Ten suspension pivots of a small outdoor vehicle need a hard, rustproof surface for their bushes to turn on. Each takes two of this part, one entered from each end of the eye: four at the rear swing arm and sixteen at the dampers, so 1,200 a year.

Measure from the middle of the fork. Its two plates have their inner faces 17 mm to either side; before tightening it may stand 0.3 wider in all. An M10 screw passes through 10.2 mm holes in both plates and is tightened to 12 kN. Each eye has one bush, bored 16.06 to 16.08 mm. A damper's runs right through; the swing arm's lies toward the outer plate, from 2.5 to 14.5 mm off the middle, and ends there in a flange of 24 mm. The eye needs 30 mm of free width to turn in. It slides into the fork sideways with your parts already in it.

The eye swings through a few degrees and pulls across the pivot with up to 3 kN. Expect rain, mud and winter salt.

The fork must be clamped hard while the eye stays free, so the clamping force has to run through this part and not through the bushes. Two sleeves meet in the middle of the eye, and each is exactly half the fork's width, 17 mm long.

The barrel is 16 mm for the bushes, with a 10.2 mm bore for the screw. A flange of 24 × 2 mm leaves 30 mm between the pair and gives the bush a face to run against. It also spreads the clamping force: 12 kN on about 340 mm² is 35 MPa on the fork plates. Where the barrels meet, about 95 mm² carry 127 MPa, which stainless 304 stands.

With a friction of 0.2 on two faces, the clamped fork holds 4.8 kN across, against 3 kN. The swing arm's bush sits 8.5 mm off the middle, so there the outer plate takes three quarters of the 3 kN, or 2.25 kN; its face alone holds 2.4 kN. The sleeves are turned from bar, barrel first, and edges are broken by 0.3 so that they slip into the bushes.

The model, in FreeCAD:

```python
"""Swing arm sleeve. Two meet in the middle of an eye. The screw's 12 kN press their flanges on the fork with 35 MPa, and their ends on each other with 127.

z = 0 is the flange's face on the fork plate, 17 from the fork's middle; the barrel runs along +Z to that middle."""

import FreeCAD as App
import Part
from FreeCAD import Vector

PIVOT_D = 10
PIVOT_PLAY = 0.2
PIN_D, SLEEVE_FLANGE, EYE_ROOM = 16, (24, 2), 30  # the barrel; flange: diameter and thickness; an eye turns between two flanges
LUG_GAP = EYE_ROOM + 2 * SLEEVE_FLANGE[1]

PIN_EDGE = 0.3

inside = PIVOT_D + PIVOT_PLAY

flange_d, flange_t = SLEEVE_FLANGE
length = LUG_GAP / 2

flange = Part.makeCylinder(flange_d / 2, flange_t)
barrel = Part.makeCylinder(PIN_D / 2, length - flange_t, Vector(0, 0, flange_t))
bore = Part.makeCylinder(inside / 2, length + 2, Vector(0, 0, -1))
sleeve = flange.fuse(barrel).cut(bore).removeSplitter()


def is_root(edge):
    """Whether a round edge is the inside corner between barrel and flange."""
    return abs(edge.Curve.Radius - PIN_D / 2) < 1e-4 and abs(edge.Curve.Center.z - flange_t) < 1e-4


edges = [e for e in sleeve.Edges if isinstance(e.Curve, Part.Circle) and not is_root(e)]
result = sleeve.makeChamfer(PIN_EDGE, edges)
Part.show(result)
```
